- Joins a drone's right tail boom to its stabiliser and fin; all three must come apart.
- Datum: the boom's rear end, on its axis; x inboard, y aft, z up.
- Boom: 20 mm carbon tube, with a vertical 4.2 mm hole at y -53. A plug 30 mm long, bonded inside round the hole, keeps the bolt from crushing it.
- Stabiliser: end face at x 15. Two slots in it, 5.2 high, 22.4 wide and 30 deep, at y -19 and 53, with M3 holes at x 34.
- Fin: foot at z 15, 138 long and 12 thick, from y -45. A slot in it, 5.2 wide, runs from y -15 to 46 up to z 44.5, with M3 holes at y -4 and 35, z 33.
- Elevator's 2 mm hinge rod: its end at x 5, y 85 must be stopped, with 1.5 mm of play.
- Loads: 8 N vertically from the stabiliser; 10 N sideways by hand at the fin's top, z 272.
- Yearly need: 120.

Three parts meet here at right angles, so one sintered PA12 piece replaces a joint of several. It is built on end, along the boom, so that bending in all the tongues runs along the layers.

The boom enters a socket 25 mm across outside, whose 20.2 mm bore narrows to 20 mm at its floor. The mouth is slit for 22 mm, and an M4 bolt through a 14 mm boss draws it shut. At 1 N m the bolt pulls 1,250 N, which a 12 mm washer spreads to 13 MPa.

All tongues are 5 mm thick: two for the stabiliser, 22 mm wide, and one for the fin, 61 mm long. A 10 N push at the fin's top acts 257 mm above its foot, which gives 10 MPa there. An 18 mm window lightens the fin's tongue. Level with the screws, window and holes leave 37 mm of its length, and the stress there stays under 16 MPa.

Behind the boom the body is hollow and tapers to the rear, and an 18 x 5.5 slot opens its inboard flank. A shallow pocket, 3 mm across, stops the hinge rod.

CAD program (FreeCAD, mm):

```python
"""Tail fitting right. It is drawn as the left one and mirrored, so that x runs inboard from the boom's axis. y runs aft from the wing root's leading edge: the boom's rear end lies at y 985."""

import math
import FreeCAD as App
import Part
from FreeCAD import Vector

FIT = 0.2  # play of the boom in its socket
M3_HOLE, M4_HOLE = 3.4, 4.5
TUBE_WALL = 1
BOOM_X = 292
TUBE_D = 20
BOOM_SPAN = (180, 985)
SLIT = 1.2
BOOM_SEAT_L = 10
HINGE_ROD_D = 2
ELEVATOR_ROD_HALF = 287
ROD_END_PLAY = 1.5  # at each end of a hinge rod: wing and stabiliser shrink in the cold, and the carbon does not
STAB_END_X = 277
STAB_SCREW_X, STAB_SCREW_YS, TAIL_WIRE_Y = 258, (966, 1038), 1003
ELEVATOR_Y = 1070
FITTING_D, FITTING_SPAN, FITTING_DECK, TAIL_BOLT_Y = 25, (921, 1078), 15, 932
FITTING_KEEL, FITTING_SLIT_L, FITTING_BOSS = [(938, -15), (995, -17), (1045, -8)], 22, 14
TONGUE_T = 5
TONGUE_W = 22
FITTING_CORE, TONGUE_WINDOW = (12, 1058), 18  # diameter and end of the hollow in its cone; a hole in the fin's tongue
FIN_ROWS = [(FITTING_DECK, 940, 138, 12), (38, 943, 150, 12), (266, 987, 80, 8), (272, 993, 71, 4)]  # z, leading edge, chord, thickness
FIN_SCREW_YS, FIN_SCREW_Z = (981, 1020), 33


def block(xs, ys, zs):
    """A box between two values on each axis."""
    low = [min(v) for v in (xs, ys, zs)]
    return Part.makeBox(*(max(v) - min(v) for v in (xs, ys, zs)), Vector(*low))


def rod(d, start, end):
    way = Vector(*end) - Vector(*start)
    return Part.makeCylinder(d / 2, way.Length, Vector(*start), way)


def polygon_face(points):
    return Part.Face(Part.makePolygon(points + points[:1]))


def thickness_form(u):
    """Half thickness of a four-digit aerofoil of thickness 1."""
    return 5 * (0.2969 * math.sqrt(u) - 0.126 * u - 0.3516 * u ** 2 + 0.2843 * u ** 3 - 0.1036 * u ** 4)


def fin_outline(z, lead, chord, thick, edge=0.8):
    """One curve runs around the leading edge, and a line closes the trailing edge."""
    steps = range(-14, 15)
    points = []
    for k in steps:
        u = (k / 14) ** 2
        points.append(Vector(math.copysign(thick * thickness_form(u) + edge * u, k), lead + u * chord, z))
    flanks = Part.BSplineCurve()
    flanks.interpolate(Points=points, Parameters=[float(k) for k in steps])
    return Part.Wire([flanks.toShape(), Part.LineSegment(points[-1], points[0]).toShape()])


def boom_bore(mouth, floor, z, slit):
    """A socket's hollow along y: a lead-in, a sliding bore, and a seat that narrows to the boom's size. The cross bolt draws its slit mouth shut."""
    way, r = math.copysign(1, floor - mouth), (TUBE_D + FIT) / 2
    profile = polygon_face([
        Vector(0, mouth, z),
        Vector(r + 0.6, mouth, z),
        Vector(r, mouth + way * 0.6, z),
        Vector(r, floor - way * BOOM_SEAT_L, z),
        Vector(TUBE_D / 2, floor, z),
        Vector(0, floor, z),
    ])
    bore = profile.revolve(Vector(0, 0, z), Vector(0, 1, 0), 360)
    return bore.fuse(block((-TUBE_D, TUBE_D), (mouth, mouth + way * slit), (z - SLIT / 2, z + SLIT / 2)))


def slot_face(y, length, width):
    """A slot along y in the plane x = 0."""
    r = width / 2
    a, b = y - length / 2 + r, y + length / 2 - r
    return Part.Face(Part.Wire([
        Part.LineSegment(Vector(0, a, -r), Vector(0, b, -r)).toShape(),
        Part.Arc(Vector(0, b, -r), Vector(0, b + r, 0), Vector(0, b, r)).toShape(),
        Part.LineSegment(Vector(0, b, r), Vector(0, a, r)).toShape(),
        Part.Arc(Vector(0, a, r), Vector(0, a - r, 0), Vector(0, a, -r)).toShape(),
    ]))


TONGUE_TIP = STAB_SCREW_X - TONGUE_W / 2


def make_tail_fitting_left():
    """About the boom's axis: a socket for the boom, two tongues for the stabiliser and one for the fin."""
    (front, back), r, inboard = FITTING_SPAN, FITTING_D / 2, STAB_END_X - BOOM_X

    # the tail's arc leaves the cylinder tangentially and ends at radius 4
    rise = back - TAIL_WIRE_Y
    bend = ((r - 4) ** 2 + rise ** 2) / (2 * (r - 4))
    half = math.asin(rise / bend) / 2
    middle = Vector(r - bend + bend * math.cos(half), TAIL_WIRE_Y + bend * math.sin(half), 0)
    side = Part.makePolygon([
        Vector(4, back, 0),
        Vector(0, back, 0),
        Vector(0, front, 0),
        Vector(r - 0.5, front, 0),
        Vector(r, front + 0.5, 0),
        Vector(r, TAIL_WIRE_Y, 0),
    ])
    arc = Part.Arc(Vector(r, TAIL_WIRE_Y, 0), middle, Vector(4, back, 0)).toShape()
    body = Part.Face(Part.Wire(side.Edges + [arc])).revolve(Vector(0, 0, 0), Vector(0, 1, 0), 360)

    fin_root = Part.Face(fin_outline(*FIN_ROWS[0])).translated(Vector(0, 0, -FITTING_DECK))
    keel = polygon_face(
        [Vector(-4, FITTING_KEEL[0][0], 0)]
        + [Vector(-4, y, z) for y, z in FITTING_KEEL]
        + [Vector(-4, FITTING_KEEL[-1][0], 0)]
    )
    solids = [
        rod(FITTING_BOSS, (0, TAIL_BOLT_Y, -FITTING_DECK), (0, TAIL_BOLT_Y, FITTING_DECK)),
        fin_root.extrude(Vector(0, 0, FITTING_DECK)),
        keel.extrude(Vector(8, 0, 0)),
        block((inboard, 0), (STAB_SCREW_YS[0] - TONGUE_W, STAB_SCREW_YS[1] + TONGUE_W), (-4, 4)),
    ]
    hollows = []
    for y in STAB_SCREW_YS:
        solids.append(block((TONGUE_TIP - BOOM_X, 0), (y - TONGUE_W / 2, y + TONGUE_W / 2), (-TONGUE_T / 2, TONGUE_T / 2)))
        hollows.append(rod(M3_HOLE, (STAB_SCREW_X - BOOM_X, y, -10), (STAB_SCREW_X - BOOM_X, y, 10)))
    solids.append(block((-TONGUE_T / 2, TONGUE_T / 2), (FIN_SCREW_YS[0] - TONGUE_W / 2, FIN_SCREW_YS[1] + TONGUE_W / 2), (0, FIN_SCREW_Z + TONGUE_W / 2)))
    hollows += [rod(M3_HOLE, (-10, y, FIN_SCREW_Z), (10, y, FIN_SCREW_Z)) for y in FIN_SCREW_YS]
    hollows += [
        boom_bore(front, BOOM_SPAN[1], 0, FITTING_SLIT_L),
        rod(HINGE_ROD_D + 1, (inboard, ELEVATOR_Y, 0), (ELEVATOR_ROD_HALF + ROD_END_PLAY - BOOM_X, ELEVATOR_Y, 0)),  # it shuts the elevator's hinge rod in
        rod(TUBE_D - 2 * TUBE_WALL, (0, front, 0), (0, STAB_SCREW_YS[1], 0)),
        rod(FITTING_CORE[0], (0, front, 0), (0, FITTING_CORE[1], 0)),
        rod(TONGUE_WINDOW, (-10, sum(FIN_SCREW_YS) / 2, FIN_SCREW_Z - 3), (10, sum(FIN_SCREW_YS) / 2, FIN_SCREW_Z - 3)),
        rod(M4_HOLE, (0, TAIL_BOLT_Y, -20), (0, TAIL_BOLT_Y, 20)),
        slot_face(TAIL_WIRE_Y, 18, 5.5).extrude(Vector(inboard, 0, 0)),  # in the left fitting the elevator servo's lead turns into the boom here; in the right one the slot stays empty
    ]

    fitting = body.multiFuse(solids).removeSplitter()
    for hollow in hollows:
        fitting = fitting.cut(hollow)
    return fitting.removeSplitter()


left = make_tail_fitting_left()

result = left.mirror(Vector(0, 0, 0), Vector(1, 0, 0))
Part.show(result)
```
